On each side of a toy forklift's carriage one of these guides it up and down the mast, dry and without service, over a stroke of 54 mm. Taking the carriage bar's outer face as datum, the bar has 3.7 mm holes every 6 mm; an ABS slot 6.2 mm wide lies between 6 and 9 mm out, interrupted by a 4 mm gap halfway up, the mast's wall is 17 mm out, and two stops that begin 10 mm out stand 114 mm apart. At the lowest position the plate rests on the lower stop, with a bar hole 8.4 mm above its end. The slot pushes fore or aft with up to 3 N at either end, and a stop with up to 9 N; 40,000 a year.

Stops and stroke settle the length: 114 - 54 = 60 mm. That also bridges the 4 mm gap in the slot easily, and chamfered ends keep the plate from catching there.

Acetal runs dry on ABS with little wear. The plate is 5.6 mm thick, which leaves 0.3 mm on each side of the slot, and 16.7 mm wide, which leaves 0.3 mm to the mast's wall.

A solid 5.6 mm section would sink and warp in moulding, so eight pockets, 2 mm deep, are sunk in each face. They leave a 1.6 mm web and 1.5 mm ribs, and make both faces alike, so the plate fits either side of the carriage.

Five pegs, 12 mm apart, press into the bar. Acetal shrinks more than ABS, so their cores are 3.45 mm in 3.7 mm holes, and only small crush ribs grip. At a stop they share 9 N: 9 / (5 x 9.35) = 0.2 MPa.

CAD program (FreeCAD, mm):

```python
"""Slide plate. From the lower end of its pegged edge: X runs up the mast, Y outboard."""

import math

import FreeCAD as App
import Part
from FreeCAD import Vector

PITCH = 6
THICK = 7  # of plates and bars
HOLE = 3.7
PEG_LENGTH, LEAD_IN = 2.8, 0.3
PEG_PLAY = 0.25  # across, between a peg's core and its hole: room for the rows of two blocks to shrink unlike
PEG_CRUSH, PEG_GRIP, CRUSH_RIB = 0.03, 1.2, 0.3
STRIP_WIDTH = 11.8
DRAFT = 0.6
MAST_Y = 9
MAST_Z = 1
MAST_ROWS = 23
MAST_TOP = MAST_Z + MAST_ROWS - 1
GUIDE_X = (0, 3)
CARRIAGE_Z = 2.9
FORK_Y = 5
LIFT_DOWN, LIFT_UP = 6, 48
STOP_ROWS = (MAST_Z + 1, MAST_TOP - 1)
STOP_HEIGHT = 6
GUIDE_PLAY, POCKET = 0.3, 2
SLIDE_THICK = (GUIDE_X[1] - GUIDE_X[0]) * PITCH - STRIP_WIDTH - 2 * GUIDE_PLAY
SLIDE_WIDTH = (MAST_Y - FORK_Y) * PITCH - THICK - GUIDE_PLAY
SLIDE_Z = STOP_ROWS[0] + (STOP_HEIGHT / 2 + LIFT_DOWN) / PITCH
SLIDE_LENGTH = (STOP_ROWS[1] - STOP_ROWS[0]) * PITCH - STOP_HEIGHT - LIFT_DOWN - LIFT_UP
WALL = 1.5
SLOPE = math.tan(math.radians(DRAFT))


def polygon(*points):
    """A flat face with these corners."""
    return Part.Face(Part.makePolygon([*points, points[0]]))


def turned(*profile):
    """A solid of revolution about Z, from (radius, z) corners."""
    face = polygon(*[Vector(r, 0, z) for r, z in profile])
    return face.revolve(Vector(0, 0, 0), Vector(0, 0, 1), 360)


def stud(d, length):
    """A round stud along Z with draft and a lead-in; its root lies a little inside the face that it stands on."""
    tip = d / 2 - SLOPE * length
    return turned((0, -0.2), (d / 2, -0.2), (tip, length - LEAD_IN), (tip - LEAD_IN, length), (0, length))


def peg(hole=HOLE, length=PEG_LENGTH, crush=PEG_CRUSH, grip=PEG_GRIP, play=PEG_PLAY):
    """A stud for a hole of that size. It slips in freely, and its three ribs grip only over the last of the way."""
    crest, sunk = (hole + crush) / 2, hole / 2 - LEAD_IN
    profile = (sunk, -0.2), (crest, -0.2), (crest, grip), (sunk, grip + 1)
    rib = polygon(*[Vector(r, -CRUSH_RIB / 2, z) for r, z in profile]).extrude(Vector(0, CRUSH_RIB, 0))
    ribs = [rib.rotated(Vector(0, 0, 0), Vector(0, 0, 1), turn) for turn in (90, 210, 330)]
    return stud(hole - play, length).fuse(ribs).removeSplitter()


def pointing(x, y, angle, z=0):
    """A place whose Z axis lies in the XY plane, at that angle from X."""
    turn = App.Rotation(Vector(0, 0, 1), angle) * App.Rotation(Vector(1, 0, 1), 180)
    return App.Placement(Vector(x, y, z), turn)


first, long, wide = (CARRIAGE_Z + 2 - SLIDE_Z) * PITCH, (SLIDE_LENGTH - WALL) / 4, (SLIDE_WIDTH - WALL) / 2

corners = [
    (0, 0),
    (SLIDE_LENGTH, 0),
    (SLIDE_LENGTH, SLIDE_WIDTH - 0.8),
    (SLIDE_LENGTH - 0.8, SLIDE_WIDTH),
    (0.8, SLIDE_WIDTH),
    (0, SLIDE_WIDTH - 0.8),
]
part = polygon(*[Vector(x, y, -SLIDE_THICK / 2) for x, y in corners]).extrude(Vector(0, 0, SLIDE_THICK))
part = part.makeChamfer(0.5, [e for e in part.Edges if e.BoundBox.YLength > SLIDE_WIDTH / 2])

pocket = Part.makeBox(long - WALL, wide - WALL, POCKET)
pocket = pocket.makeFillet(0.5, [e for e in pocket.Edges if e.BoundBox.ZLength > POCKET / 2])
pockets = [
    pocket.translated(Vector(WALL + i * long, WALL + j * wide, z))
    for z in (-SLIDE_THICK / 2, SLIDE_THICK / 2 - POCKET)
    for i in range(4)
    for j in range(2)
]
part = part.cut(pockets)

one_peg = peg()
pegs = [one_peg.transformed(pointing(first + 2 * k * PITCH, 0, -90).toMatrix()) for k in range(5)]

result = part.fuse(pegs).removeSplitter()
Part.show(result)
```
